- Seals the lid of an electrical box on a feed wagon to IP65.
- Datum: the edge of the box's mouth, 276 × 548 mm, corner radius 3 mm. A flat steel frame surrounds it.
- A spacer round the outside sets the gap between frame and lid at 2 mm. Its inner edge is 10 mm outside the mouth.
- The lid is 2 mm steel. Its screws stand 17 mm outside the mouth, up to 155 mm apart.
- The lid comes off for service and goes back on without a new seal.
- Pressure washing, ammonia, frost, mild warmth from inside.
- One per box, 150 a year.

A 2 mm lid held every 155 mm bows if the seal pushes hard, so the seal must be soft. I use closed-cell EPDM foam, which yields easily, doesn't soak up water, and stands ammonia and frost.

It is 3 mm thick and the spacer stops the lid at 2 mm. The foam is therefore squeezed by a third however hard the screws are tightened, and it isn't crushed when the lid is refitted.

The band is 8 mm wide, from 1 to 9 mm outside the mouth. That leaves 1 mm on both sides for the foam to spread, without hanging into the opening or climbing onto the spacer. The screws lie outside the band, so no hole pierces the seal.

It is cut by laser as one closed frame, 294 × 566 mm with rounded corners, so no joint can leak. At 150 a year a cutting die isn't needed. One face is glued to the frame, so it stays put when the lid is off.

The model, in build123d:

```python
"""Box gasket. Closed-cell foam, drawn as cut; the lid squeezes it by a third. The lid's screws lie outside it.
The origin is the middle of the mouth, on the frame's face; z points to the lid. The band is measured outward from the mouth's edge."""

from build123d import *

BOX_W = 280
BOX_H = 560
BOX_T = 2
BOX_END_T = 6
MOUTH_W, MOUTH_H = BOX_W - 2 * BOX_T, BOX_H - 2 * BOX_END_T
GASKET_T = 3
GASKET_BAND = (1, 9)


class Via(tuple):
    """A point of an outline that an arc runs through."""


def outline(plane, points):
    """A closed outline on the plane; a third number rounds that corner."""
    ring = [*points, points[0]]
    with BuildSketch(plane) as sketch:
        with BuildLine():
            for a, b, c in zip(ring, ring[1:], [*ring[2:], None]):
                if isinstance(b, Via):
                    ThreePointArc(a[:2], tuple(b), c[:2])
                elif not isinstance(a, Via):
                    Line(a[:2], b[:2])
        make_face()
        for p in points:
            if len(p) > 2:
                fillet(sketch.vertices().sort_by_distance((*p[:2], 0))[0], p[2])
    return sketch.sketch


def plate(plane, points, t, mode=Mode.ADD):
    extrude(outline(plane, points), amount=t, dir=plane.z_dir, mode=mode)


def box(x0, x1, y0, y1, z0, z1, r=0, mode=Mode.ADD):
    plate(Plane.XY.offset(z0), rectangle(x0, x1, y0, y1, r), z1 - z0, mode)


def rectangle(x0, x1, y0, y1, r=0):
    return [(x, y, r) if r else (x, y) for x, y in ((x0, y0), (x1, y0), (x1, y1), (x0, y1))]


def round_mouth(margin, t, mode=Mode.ADD):
    box(-MOUTH_W / 2 - margin, MOUTH_W / 2 + margin, -MOUTH_H / 2 - margin, MOUTH_H / 2 + margin, 0, t, 3 + min(margin, 7), mode)


with BuildPart() as gasket:
    round_mouth(GASKET_BAND[1], GASKET_T)
    round_mouth(GASKET_BAND[0], GASKET_T, Mode.SUBTRACT)

result = gasket.part
```
